Lower half of a holder for the hose pack on a robot arm.

- Datum: centre of the seat, a flat steel plate. The hose runs along x, with its axis 50 mm above the plate.
- Plate: two M5 threads at y = ±37.
- The hose lies in a split sleeve, 60 mm across, which this part carries from below. The sleeve's collars, or a collar and a flare, start 20 mm or more to each side of the middle and keep it from sliding.
- A cap closes the holder at the height of the hose's axis. Two M5 screws come down through cap and foot into the plate.
- Load: up to 150 N along the hose, from a return spring, or down on the foot.
- Coolant spray, chips, knocks.
- Four to a robot: 6,000 a year.

At 6,000 a year a simple mould pays, and PA6 takes knocks and coolant. The foot is a box of 40 × 92 mm with a half-round saddle of 60 mm in its top. It fits between the sleeve's collars, so they pass the hose's pull straight to its long walls.

A solid block 50 mm high would sink and warp as it cools. The foot is therefore hollow and open below, with 3 mm walls that also run under the saddle. Two posts, 13 to 14 mm across, stand round the screws and carry their clamping force down to the plate. The walls lean by 1° and the posts by about half that, and everything draws straight up or down, so the mould needs no slides.

A pull of 150 N at 50 mm height tips the foot with 7.5 N m. Over half its width that adds 7.5 / (2 × 0.020) = 190 N to each screw.

The model, in build123d:

```python
"""Holder foot."""

from functools import cache
from types import SimpleNamespace as Sizes
from build123d import *

HOLDER = Sizes(bore=60, wide=40, long=92, high=50, pitch=74, wall=3, cap=44, ear=4)
UP = (0, 0, 1)
REAR = (1, 0, 0)


def face_at(x, y, z, way):
    """The plane of a face that looks along way."""
    return Plane((x, y, z), x_dir=(0, 1, 0) if way[0] else (1, 0, 0), z_dir=way)


def outline(points, plane=Plane.XY):
    """A sketch through points (u, v) or (u, v, corner radius)."""
    flat = [p[:2] for p in points]
    if sum(a[0] * b[1] - a[1] * b[0] for a, b in zip(flat, flat[1:] + flat[:1])) < 0:
        flat.reverse()
    with BuildSketch(plane) as sketch:
        Polygon(*flat, align=None)
        for u, v, radius in (p for p in points if len(p) > 2):
            fillet(sketch.vertices().sort_by_distance((u, v, 0))[0], radius)
    return sketch.sketch


def oblong(plane, wide, high, radius):
    with BuildSketch(plane) as sketch:
        RectangleRounded(wide, high, radius)
    return sketch.sketch


def turned(points, plane=Plane.XY, mode=Mode.ADD):
    """Revolves a profile of (radius, height) or (radius, height, corner radius) about the plane's normal."""
    revolve(outline(points, Plane(plane.origin, plane.x_dir, -plane.y_dir)), Axis(plane.origin, plane.z_dir), mode=mode)


def sleeve(inner, outer, z0, z1, plane=Plane.XY, mode=Mode.ADD):
    turned([(inner / 2, z0), (outer / 2, z0), (outer / 2, z1), (inner / 2, z1)], plane, mode)


HOLDER_SPOTS = [(0, side * HOLDER.pitch / 2) for side in (1, -1)]


def post(spot, d0, d1, z0, z1, mode=Mode.ADD):
    turned([(0, z0), (d0 / 2, z0), (d1 / 2, z1), (0, z1)], face_at(*spot, 0, UP), mode)


@cache
def holder_foot_room():
    h, w = HOLDER, HOLDER.wall
    with BuildPart() as room:
        extrude(oblong(Plane.XY, h.wide - 2 * w, h.long - 2 * w, 2), h.high - w, taper=1)
        sleeve(0, h.bore + 2 * w, -h.wide, h.wide, face_at(0, 0, h.high, REAR), Mode.SUBTRACT)
        for spot in HOLDER_SPOTS:
            post(spot, 13, 14, 0, h.high, Mode.SUBTRACT)
            post(spot, 7.5, 6, 0, h.high)
    return room.part


@cache
def make_holder_foot():
    with BuildPart() as foot:
        extrude(oblong(Plane.XY, HOLDER.wide, HOLDER.long, 5), HOLDER.high, taper=1)
        sleeve(0, HOLDER.bore, -HOLDER.wide, HOLDER.wide, face_at(0, 0, HOLDER.high, REAR), Mode.SUBTRACT)
        add(holder_foot_room(), mode=Mode.SUBTRACT)
    return foot.part


result = make_holder_foot()
```
